An operator steers a lifting machine with a tiller. This part joins the tiller to the top of the upright kingpin.

Heights are from the lower end of the kingpin's plain top:
- Plain top: 32 mm in diameter, 62 mm high, with a 10 mm cross hole at 20 mm, running fore and aft
- A bearing cap over the top has its rim at 61.5 mm and stands still while the tiller turns. Keep clear of it.
- Two upright foot plates, each 6 mm thick and spanning heights 4 to 56 mm where they meet it, run back from this part, one on each side. Between them they take a painted post, 50 mm square. Two bolt sleeves, 52 mm long, are welded through the post and stand 1 mm proud on each side, so that its bolts clamp solid metal.
- Steering push: 400 N sideways, 0.55 m from the kingpin's axis
- The tiller must come off for service.
- 60 a year, used outdoors

The hub must pass 400 × 0.55 = 220 N m to the kingpin and set the foot plates the right distance apart.

I turn it from S355 tube. The 52 mm outside diameter is the spacing itself: the plates are welded against its flanks, and so meet the ends of the post's 52 mm sleeves, while its painted 50 mm walls stand about 1 mm clear on each side. The bore is 32 mm, so the wall is 10 mm.

It is 60 mm long. That covers the full height of the plates and leaves 1.5 mm under the cap that stands still.

A 10 mm hole crosses it 20 mm above its lower end, in line with the kingpin's. At a radius of 16 mm the pin is sheared by 220 / 0.032 = 6.9 kN, or 88 MPa. The hole is reamed after welding. Once the cap and the bearing under it are off, driving out the pin frees the tiller. Powder coat covers the outside; the bore is masked.

The model, in build123d:

```python
"""Tiller hub."""

from build123d import *

LEAD_IN = 0.8
SLIDE_BUSH = (40.06, 44, 24, 53, 2)
TAIL_Z = 522
HEAD_TUBE_L = 190
KING_FLOAT = (2, 1)
HEAD_TUBE_Z = TAIL_Z - HEAD_TUBE_L / 2
KING_NUT_Z = HEAD_TUBE_Z + HEAD_TUBE_L + SLIDE_BUSH[4] + KING_FLOAT[1]
KING_THREAD_Z = (KING_NUT_Z, 640)
KING_STUD_D = 32
TILLER_Z = KING_THREAD_Z[1]
TILLER_HUB_L = 60
TILLER_PIN_Z = 660
TILLER_PIN_D = 10
TILLER_HUB_D = 52  # the feet stand so far apart, and clear the painted post
Y = Vector(0, 1, 0)
Z = Vector(0, 0, 1)


def rod(diameter, start, way, length, mode=Mode.ADD):
    add(Solid.make_cylinder(diameter / 2, length, Plane(start, z_dir=way)), mode=mode)


def bore(diameter, start, way, length):
    rod(diameter, start, way, length, Mode.SUBTRACT)


def cross_bore(diameter, centre, way, length):
    bore(diameter, Vector(centre) - way * (length / 2), way, length)


def step(diameter, low, high, mode=Mode.ADD):
    """A turned step on the z axis."""
    rod(diameter, (0, 0, low), Z, high - low, mode)


def rims(part, *circles):
    """The part's circles (diameter, z) on the z axis."""
    edges = part.edges().filter_by(GeomType.CIRCLE)
    return [e for e in edges for d, z in circles if abs(2 * e.radius - d) < 0.01 and (e.arc_center - Z * z).length < 0.01]


def lead_in(part, *circles, size=LEAD_IN):
    chamfer(rims(part, *circles), size)


def sleeve(outside, inside, length, edge=0.5):
    with BuildPart() as tube:
        step(outside, 0, length)
        step(inside, 0, length, Mode.SUBTRACT)
        lead_in(tube, *[(d, z) for d in (outside, inside) for z in (0, length)], size=edge)
    return tube.part


with BuildPart() as hub:
    add(sleeve(TILLER_HUB_D, KING_STUD_D, TILLER_HUB_L))
    cross_bore(TILLER_PIN_D, (0, 0, TILLER_PIN_Z - TILLER_Z), Y, TILLER_HUB_D)

result = hub.part
```
